- The wall round the turning gear of an air cannon; it also stops the cannon's sweep.
- Datum: turning axis, x toward the drive pinion, z from the steel base plate it stands on.
- Ring gear: 146 mm tip radius, z 26 to 41.
- Pinion: axis at x = 162, tip radius 20 mm, top at z = 36.
- Turntable: underside at z = 41, radius 156 mm. A 2 mm lid will close the part beyond it.
- Two 12 mm stop pins hang from the turntable at 172 mm radius, down to z = 22. Each must meet the wall when it is 45.5° from the x axis, and pass freely elsewhere.
- The motor can push a pin with 115 N m about the axis.
- Rain and disinfectant outside, grease inside.
- One per machine, 40 a year.

The wall has to pass close round a gear, widen round a pinion and stop a pin at a set angle. A single strip of 2 mm S235, rolled and closed with one butt weld, follows all three.

Round the gear its outside radius is 152 mm, which leaves 4 mm to the teeth inside and 14 mm to the passing pins outside. Two straight flanks then run to a nose of 70 mm radius about x = 226. A pin at 45.5° lands on a flank, 68 mm past the end of the round part.

The flank's slope wedges the pin, so 115 N m becomes 115 / 0.068 = 1.7 kN square to the wall. The base weld below and the lid above both support it there, and the seam lies 32 mm away. I would still test that stop at full motor torque.

The 37 mm height clears the pinion by 1 mm, and leaves the lid 2 mm under the turntable.

The part in CadQuery (millimetres):

```python
"""Collar."""

import math
import cadquery as cq

THIN = 2
COLLAR_R, COLLAR_END, COLLAR_H = 152, (226, 70), 37
SEAM = 0.4  # gap in a rolled band, closed by its weld


def polar(r, angle):
    return r * math.cos(math.radians(angle)), r * math.sin(math.radians(angle))


def about(centre, spots):
    return [(centre[0] + u, centre[1] + v) for u, v in spots]


def loop(a, ra, b, rb):
    """A closed outline round two circles, as a belt lies."""
    way = math.degrees(math.atan2(b[1] - a[1], b[0] - a[0]))
    spread = math.degrees(math.acos((ra - rb) / math.dist(a, b)))
    first = about(a, [polar(ra, way + turn) for turn in (spread, 180, -spread)])
    second = about(b, [polar(rb, way + turn) for turn in (-spread, 0, spread)])
    return (
        cq.Workplane("XY")
        .moveTo(*first[0])
        .threePointArc(first[1], first[2])
        .lineTo(*second[0])
        .threePointArc(second[1], second[2])
        .close()
    )


def collar_face(grow=0):
    return loop((0, 0), COLLAR_R + grow, (COLLAR_END[0], 0), COLLAR_END[1] + grow)


lean = math.degrees(math.asin((COLLAR_R - COLLAR_END[1]) / COLLAR_END[0]))
seam = (
    cq.Workplane("XY")
    .box(SEAM, 100, COLLAR_H, centered=False)
    .translate((100, 100, 0))
    .rotate((0, 0, 0), (0, 0, 1), -lean)
)

result = (
    collar_face().extrude(COLLAR_H)
    .cut(collar_face(-THIN).extrude(COLLAR_H))
    .cut(seam)
)
```
